Boiling oil spits. In our diffusion pump this part must keep the drops out of the jets while vapour still rises past it.

It sits inside a round thin-walled tier, 158.5 mm in inside radius, and stays in it when the tier is lifted out for cleaning. Heights are from the boiler floor. The oil's surface is at 28 mm. At 0 degrees an ejector nozzle with a 20 mm bore reaches inward to a radius of 148 mm, and its underside is at 84.6 mm. The part must fit between the two. A vapour pipe of 127 mm outside diameter stands on the axis and is drawn up through the part separately.

The vapour that passes here feeds slots and a nozzle that together open at most 35 cm2. Expect oil and vapour at about 240 C, and no load beyond splashes and its own weight. Yearly need: 120.

A flat disc is enough, because it carries only itself, about 6 N. It is laser-cut from 1.5 mm DC01 and nickel-plated.

The disc is 280 mm across, which leaves an 18.5 mm ring open to the tier's wall. Less the tabs that ring is about 162 cm2, more than four times the 35 cm2 it feeds, so the baffle hardly throttles the vapour. Drops thrown up over most of the pool hit the disc and fall back.

Three tabs, 20 mm wide, bridge the ring to a radius of 158.4 mm. They leave 0.1 mm to the tier, close enough to centre the disc and to weld. One tab points to 0 degrees and lies under the ejector's entry, as wide as its bore, so it shields the one nozzle that stands over the open ring.

The middle hole is 129 mm. Its 1 mm of room lets the vapour pipe slide out but gives spray little way.

CAD program (FreeCAD, mm):

```python
"""Splash baffle. z = 0 is its underside, which sits 73 mm above the boiler floor."""

import FreeCAD as App
import Part
from FreeCAD import Vector

SLIP = 0.2
SHEET = 1.5
FOOT_R = 160
CHIMNEY_D = 127
SPLASH_D = 280
SPLASH_TAB = 20

reach = FOOT_R - SHEET - SLIP / 2  # the thin tier gives to the three tabs

disc = Part.makeCylinder(SPLASH_D / 2, SHEET)
tab = Part.makeBox(
    SPLASH_D / 4,
    SPLASH_TAB,
    SHEET,
    Vector(SPLASH_D / 2 - SPLASH_D / 8, -SPLASH_TAB / 2, 0),
)
tabs = [tab.rotated(Vector(0, 0, 0), Vector(0, 0, 1), angle) for angle in (0, 120, 240)]

part = disc.multiFuse(tabs)
part = part.common(Part.makeCylinder(reach, SHEET))
part = part.cut(Part.makeCylinder(CHIMNEY_D / 2 + 1, SHEET))

result = part.removeSplitter()
Part.show(result)
```
